Please design the wall that parts the bow compartment from the hold of a small survey boat. If one side floods, the other has to stay dry.

Take the seam between hull and deck on the centreline as datum. The wall's forward face is 436 mm ahead of the boat's origin. There the shells' inside is about 418 mm wide at the seam. The deck's underside is flat at +23 mm and the middle of the hull floor is at −145 mm. Follow the shells' inside section from the lines plan; it narrows toward the bow. Both shells are formed ASA, so their walls scatter.

With one side flooded to the seam, the water pushes with about 35 N in all. The air in the bow warms and cools and must not load the wall. The normal water line is at least 50 mm under the seam. We build 100 boats a year.

The load is small, so the fit to two formed shells decides the design. I rout the wall from 6 mm ABS sheet, which needs no mould and bonds well with polyurethane adhesive. A laser would melt the edge, could set the sheet alight and would give off hydrogen cyanide.

The outline is the shells' inside section drawn in by 2 mm all round. That gap takes up the scatter and is filled with adhesive. I take the section at the forward face, where the hull is narrower, so the square-cut edge clears along its whole thickness.

A foot 40 mm wide reaches down to the hull floor at −145 mm. It stands on the floor and sets the glue gap while the adhesive cures.

One 6 mm hole, 9 mm above the seam, lets the bow breathe. It is well above the normal water line, so in normal running it passes air and not bilge water. With one side flooded to the seam, though, the water stands only 6 mm under the hole's lower edge, and a pitching boat would slop it through an open hole. So I stick a self-adhesive waterproof breather membrane, 16 mm across, over the hole on the hold side: it passes air and holds back water. It goes on before the wall is glued in, and leaves 4 mm of the wall's face above it for the adhesive.

CAD program (build123d, mm):

```python
"""Fore bulkhead, lying flat: x points to port, y is the height over the seam, and z runs forward from the aft face."""

from functools import cache
from build123d import *

SIDES = (1, -1)  # port, starboard
GLUE_GAP = 2
HULL_WALL = 5
DECK_WALL = 4
FOREDECK_Z = 27
SHOULDER_Z = 70
RIM_Z = 85
ROOF_Z = -150
BOW = [(0, -784), (56, -782), (113, -735), (162, -635), (202, -510), (225, -380), (229, -260)]
SHEER = [*BOW, (229, -195), (238, -165), (290, -95), (345, -22), (358, 20), (358, 130), (358, 215), (350, 250), (300, 280), (235, 315), (130, 332), (0, 333)]
BEVEL = [(0, -748, 27), (44, -746, 27), (90, -706, 27), (134, -615, 27), (174, -500, 27), (196, -380, 27), (207, -262, 25), (216, -192, 18), (228, -152, 13), (275, -85, 13),
         (330, -12, 12), (341, 24, 12), (342, 130, 12), (341, 208, 12), (335, 238, 12), (292, 265, 14), (230, 304, 18), (128, 324, 20), (0, 325, 20)]
COAMING_FOOT = [(0, -368, 27), (35, -367, 27), (75, -362, 27), (115, -350, 27), (155, -328, 27), (182, -290, 27), (193, -240, 29), (200, -185, 28), (207, -130, 25), (215, -70, 24),
                (219, -5, 23), (220, 45, 23), (220, 115, 23), (221, 190, 23), (242, 232, 22), (240, 270, 24), (208, 297, 30), (124, 317, 36), (0, 318, 36)]
SHOULDER = [(0, -253), (24, -253), (50, -249), (78, -238), (106, -220), (129, -194), (147, -162), (159, -125), (165, -85), (169, -40),
            (171, 5), (171, 52), (171, 115), (172, 185), (190, 228), (190, 268), (168, 290), (100, 296), (0, 296)]
HATCH = [(0, -228), (22, -228), (45, -224), (68, -215), (91, -200), (110, -178), (125, -150), (136, -118), (142, -80), (146, -40),
         (148, 5), (148, 50), (148, 105), (148, 155), (148, 198), (142, 228), (106, 234), (50, 234), (0, 234)]
GUNWALE = [*BOW, (229, -160), (229, 20), (229, 170), (229, 265), (227, 312), (180, 324), (125, 331), (90, 333), (55, 333), (0, 333)]
KNUCKLE = [(0, -715, -52), (48, -712, -52), (98, -668, -58), (142, -580, -70), (178, -470, -86), (198, -360, -99), (210.5, -250, -107), (212, -160, -110), (212, 20, -110),
           (212, 150, -110), (203, 255, -105), (200, 302, -100), (168, 314, -95), (122, 320, -90), (88, 322, -90), (54, 322, -90), (0, 322, -90)]
BILGE = [(0, -520, -134), (32, -517, -134), (72, -490, -142), (103, -425, -157), (123, -340, -173), (141, -265, -193), (155, -190, -205), (156, -120, -205), (156, 20, -205),
         (156, 150, -205), (152, 250, -205), (152, 296, -205), (135, 303, -205), (100, 304, -205), (72, 312, -150), (46, 313, -150), (0, 313, -150)]
TUNNEL_MOUTH = [(0, -478, -147), (25, -477, -147), (56, -462, -151), (81, -415, -161), (88, -340, -175), (92, -265, -193), (92, -190, -205), (92, -120, -205), (92, 20, -205),
                (92, 150, -205), (92, 215, -205), (92, 240, -205), (92, 260, -205), (92, 276, -205), (68, 283, -150), (42, 284, -150), (0, 284, -150)]
ROOF = [(0, -452), (22, -452), (50, -446), (68, -412), (70, -340), (70, -265), (70, -190), (70, -120), (70, 20),
        (70, 150), (70, 205), (70, 230), (70, 248), (67, 262), (55, 269), (36, 270), (0, 270)]
FLOAT_X, FLOAT_Z = 313, -80
FLOAT_TOP = [(0, -40), (16, -38), (32, 0), (42, 55), (44, 130), (44, 205), (38, 246), (16, 256), (0, 256)]
FLOAT_KEEL = [(0, 12), (9, 13), (16, 28), (17, 70), (17, 130), (17, 195), (16, 222), (9, 233), (0, 234)]
DECK_BLENDS = (16, 18, 8, 6, 8)
HULL_BLENDS = (36, 12, 11, 7)
FLOAT_BLEND = 12
BULKHEAD_T = 6
FORE_BULKHEAD = -436
SIDE_FOAM_Y = (-150, -100, -50, 0)
FLOOR_Z = ROOF_Z + HULL_WALL
SOLE_W = 40


def rod(d, z0, z1, at=((0, 0),), mode=Mode.ADD, on=Plane.XY):
    with Locations(on), Locations(*[(x, y, (z0 + z1) / 2) for x, y in at]):
        Cylinder(d / 2, abs(z1 - z0), mode=mode)


def bore(d, z0, z1, at=((0, 0),), on=Plane.XY):
    rod(d, z0, z1, at, Mode.SUBTRACT, on)


def block(xs, ys, zs, r=0, mode=Mode.ADD, on=Plane.XY):
    with BuildSketch(on.offset(zs[0])) as plan:
        with Locations((sum(xs) / 2, sum(ys) / 2)):
            RectangleRounded(xs[1] - xs[0], ys[1] - ys[0], r) if r else Rectangle(xs[1] - xs[0], ys[1] - ys[0])
    extrude(plan.sketch, zs[1] - zs[0], mode=mode)


def span(size, middle=0):
    return middle - size / 2, middle + size / 2


def around(points):
    return zip(points[-1:] + points[:-1], points, points[1:] + points[:1])


def heading(a, b, c):
    return (b - a).normalized() + (c - b).normalized()


def line(half, z=None, out=0):
    """The control points of a whole line of the plan, moved outward by "out"."""
    side = [Vector(p[0], p[1], p[2] if z is None else z) for p in half]
    whole = side + [Vector(-p.X, p.Y, p.Z) for p in side[-2:0:-1]]
    finer = [q for a, b, c in around(whole) for q in ((a + b * 6 + c) / 8, (b + c) / 2)]
    return [b + heading(a, b, c).cross(Vector(0, 0, 1)).normalized() * out for a, b, c in around(finer)]


def fair(points):
    through = [(a + b * 4 + c) / 6 for a, b, c in around(points)]
    return Wire([Edge.make_spline(through, periodic=True, parameters=list(range(len(points) + 1)))])


def skin(lines, blends, wall=0):
    """A solid lofted from line to line with each crease rounded, and flat beyond the last crease. With wall: the room inside it."""
    def section(points, ways):
        return [b - heading(a, b, c).cross(way).normalized() * wall for (a, b, c), way in zip(around(points), ways)]

    ways = [b - a for a, b in zip(*lines[:2])]
    edge = fair([p + way * ((lines[0][0].Z - p.Z) / way.Z) for p, way in zip(section(lines[0], ways), ways)])
    faces = [Face(edge)]
    for before, crease, after, blend in zip(lines, lines[1:], lines[2:], blends):
        ends = [[p + (q - p) * min(blend / (q - p).cross(heading(a, p, c).normalized()).length, 0.45) for (a, p, c), q in zip(around(crease), other)] for other in (before, after)]
        turns = list(zip(ends[0], crease, ends[1]))
        sections = [fair(section([a * (1 - t) ** 2 + b * 2 * t * (1 - t) + c * t * t for a, b, c in turns], [(b - a) * (1 - t) + (c - b) * t for a, b, c in turns]))
                    for t in (0, 0.25, 0.5, 0.75, 1)]
        faces += Shell.make_loft([edge, sections[0]], ruled=True).faces() + Shell.make_loft(sections).faces()
        edge = sections[-1]
    return Solid(Shell([*faces, Face(edge)])).fix()


@cache
def hull_skin(wall=0):
    lines = [line(GUNWALE, 0), line(KNUCKLE), line(BILGE), line(TUNNEL_MOUTH), line(ROOF, ROOF_Z), line(ROOF, ROOF_Z, -16)]
    return skin(lines, HULL_BLENDS, -wall)


@cache
def float_skins(wall=0):
    one = skin([line(FLOAT_TOP, 0), line(FLOAT_KEEL, FLOAT_Z), line(FLOAT_KEEL, FLOAT_Z, -20)], (FLOAT_BLEND,), -wall)
    return [Pos(s * FLOAT_X) * one for s in SIDES]


@cache
def deck_skin(wall=0):
    lines = [line(SHEER, 0), line(BEVEL), line(COAMING_FOOT), line(SHOULDER, SHOULDER_Z), line(HATCH, SHOULDER_Z, -3), line(HATCH, RIM_Z, -13), line(HATCH, RIM_Z, -31)]
    return skin(lines, DECK_BLENDS, wall)


def rooms(y, gap=0):
    return [hull_skin(HULL_WALL + gap), deck_skin(DECK_WALL + gap), *(float_skins(HULL_WALL + gap) if y > SIDE_FOAM_Y[-1] else [])]


def station(y, gap):
    """The room inside hull and deck at a station, laid flat and drawn in by gap."""
    cut = Plane.XZ.offset(-y)
    faces = [cut.to_local_coords(face) for solid in rooms(y, gap) for face in solid.intersect(cut).faces()]
    with BuildSketch() as room:
        for face in faces:
            add(face)
    return room.sketch


@cache
def make_fore_bulkhead():
    with BuildPart() as bulkhead:
        extrude(station(FORE_BULKHEAD, GLUE_GAP), BULKHEAD_T)
        block(span(SOLE_W), (FLOOR_Z, FLOOR_Z + 2 * GLUE_GAP), (0, BULKHEAD_T))  # the foot sets the glue gap
        bore(6, 0, BULKHEAD_T, [(0, FOREDECK_Z - 18)])  # the bow breathes here, through a membrane stuck on the aft face
    return bulkhead.part


result = make_fore_bulkhead()
```
